Therapists turn this part by hand to open or shut the air to one finger of an exercise glove. Heights are from the airway's axis: the fixed body has a 7.3 mm mouth that opens at +6.5 mm, a soft lining of 5.5 mm bore from -4.5 to +2.6 mm that should be squeezed to a 0.75 mm gap in a 7.2 mm seat, a 4.8 mm hole below whose outer edge is at -6.5 mm, and two notches in its 10.4 mm top rim, each 125° wide and 2 mm deep, that must end a 90° turn. The airway is 2.5 mm, friction is 35 to 80 N mm, the handle must show at a glance whether the valve is open, no tool or loose fastener is wanted, and the need is 100,000 a year.

Two wings 27 mm across make the turn easy: 80 N mm needs only 3 N at each tip. They lie in line with the airway when it is open, so the handle shows the setting.

I mould it in HDPE, which slides well and bends without cracking. The stem is 5.7 mm across, which leaves the 0.75 mm gap for the lining. The mould parts under the wings, so no seam runs along the sealing face.

Two lugs 35° wide run in the 125° notches and leave exactly 90°. Below, a 4.5 mm neck is slit into four prongs, whose hooks spring out 0.35 mm under the hole's edge. The slits run up to -3 mm, so the prongs are long enough to bend: about 1.5 × 0.94 × 0.35 / 3.65² = 4 % of strain at their roots, once, at assembly.

The hub and stem are cored from above and the prongs from below, to keep walls even. More than 1 mm of plastic remains on both sides of the airway.

The model, in build123d:

```python
"""Stopcock plug. Open when its wings lie along the tube (y). Its collar and its neck run in the body, its stem in the liner."""

import math
from build123d import *

DRAFT = 1
LEAD_IN = 0.3
PLAY = 0.15
AIRWAY = 2.5
BARREL_H = 13
SEAT_D = 7.2
STEM_D = 5.7
NECK_D, NECK_Z, LEDGE_D = 4.5, -3, 4.8
CATCH, CATCH_H, PRONG_T, SLIT = 0.35, 1.6, 0.85, 1  # four barbed prongs snap under the body's ledge
HUB_D, HUB_H, HOLLOW_D, CORE_D = 10, 4.5, 5, 3.6
HUB_Z, CATCH_Z = BARREL_H / 2 + PLAY, -BARREL_H / 2 - PLAY
HANDLE_L, WING_ROOT, WING_TIP, WING_H, WING_R, WING_BLEND, HANDLE_EDGE = 27, 4.4, 3.6, 3.4, 1.4, 4, 0.8
LUG_W = 35
LUG_H = 2


def rounded(corners, closed=True):
    """A line through corners (x, y) or (x, y, radius)."""
    spots, edges, ends = [Vector(*c[:2]) for c in corners], [], []
    for k, (corner, at) in enumerate(zip(corners, spots)):
        if len(corner) < 3 or not closed and k in (0, len(spots) - 1):
            ends.append((at, at))
            continue
        back, on = (spots[k - 1] - at).normalized(), (spots[(k + 1) % len(spots)] - at).normalized()
        half, radius = math.radians(back.get_angle(on)) / 2, corner[2]
        ends.append((at + back * radius / math.tan(half), at + on * radius / math.tan(half)))
        edges.append(Edge.make_three_point_arc(ends[-1][0], at + (back + on).normalized() * radius * (1 / math.sin(half) - 1), ends[-1][1]))
    pairs = zip(ends, ends[1:] + ends[:closed])
    return Wire(edges + [Edge.make_line(a[1], b[0]) for a, b in pairs if (a[1] - b[0]).length > 1e-6])


def lean(depth):
    """What a mould's draft takes off a face over that depth."""
    return depth * math.tan(math.radians(DRAFT))


def turned(profile, axis=Axis.Y, place=Pos()):
    """A body of revolution from its (radius, station) profile, about y or z."""
    with BuildPart() as body:
        with BuildSketch(Plane.XY if axis == Axis.Y else Plane.XZ):
            with BuildLine():
                add(rounded(profile))
            make_face()
        revolve(axis=axis)
    return place * body.part


def drafted(diameter, z):
    """A point of a plug's stem, which has that diameter at the ports and half the usual draft."""
    return diameter / 2 + lean(z) / 2, z


def sector(start, sweep, inside, outside, low, high):
    """Part of a ring about z, from one angle on."""
    with BuildPart() as arc:
        with BuildSketch(Plane.XZ.rotated((0, 0, start))):
            Polygon((inside, low), (outside, low), (outside, high), (inside, high), align=None)
        revolve(axis=Axis.Z, revolution_arc=sweep)
    return arc.part


hub, crown, neck, hook, tip = HUB_Z, HUB_Z + HUB_H, NECK_D / 2, LEDGE_D / 2 + CATCH, CATCH_Z - CATCH_H
collar, low = SEAT_D / 2 - PLAY, HUB_Z - LUG_H
stem = turned([(0, crown), (HUB_D / 2 - 2 * lean(HUB_H), crown, HANDLE_EDGE), (HUB_D / 2, hub), (collar, hub), (collar, low), drafted(STEM_D, low),
               drafted(STEM_D, NECK_Z + LEAD_IN), drafted(STEM_D - 2 * LEAD_IN, NECK_Z), (neck, NECK_Z), (neck, CATCH_Z), (hook, CATCH_Z), (hook, CATCH_Z - LEAD_IN), (neck, tip), (0, tip)], Axis.Z)
hollows = [turned([(0, crown), (HOLLOW_D / 2, crown), (HOLLOW_D / 2 - LEAD_IN, hub + 1.5), (CORE_D / 2, hub + 1), (CORE_D / 2 - 2 * lean(hub), AIRWAY), (0, AIRWAY)], Axis.Z),
           turned([(0, tip), (neck - PRONG_T, tip), (neck - PRONG_T - lean(NECK_Z - tip), NECK_Z), (0, NECK_Z)], Axis.Z)]
lugs = [sector(turn - LUG_W / 2, LUG_W, STEM_D / 2 + LEAD_IN, HUB_D / 2, low, hub) for turn in (0, 180)]
side = [(HUB_D / 2 - 1, HUB_D / 4), (WING_ROOT / 2, HUB_D / 2 + 0.5, WING_BLEND), (WING_TIP / 2, HANDLE_L / 2, WING_R)]
wing = side + [(-x, y, *radius) for x, y, *radius in side[::-1]]
with BuildPart() as plug:
    with BuildSketch(Plane.XY.offset(hub)):
        with BuildLine():
            add(rounded(wing + [(-x, -y, *radius) for x, y, *radius in wing]))
        make_face()
    extrude(amount=WING_H, taper=2 * DRAFT)
    fillet(plug.faces().sort_by(Axis.Z)[-1].edges(), HANDLE_EDGE)
    add([stem, *lugs])
    add(hollows, mode=Mode.SUBTRACT)
    with BuildSketch(Plane.XY.offset(NECK_Z)):
        for turn in (-45, 45):
            Rectangle(SLIT, HUB_D, rotation=turn)
    extrude(amount=-BARREL_H, taper=-DRAFT, mode=Mode.SUBTRACT)
    Cylinder(AIRWAY / 2, HUB_D, rotation=(90, 0, 0), mode=Mode.SUBTRACT)

result = plug.part
```
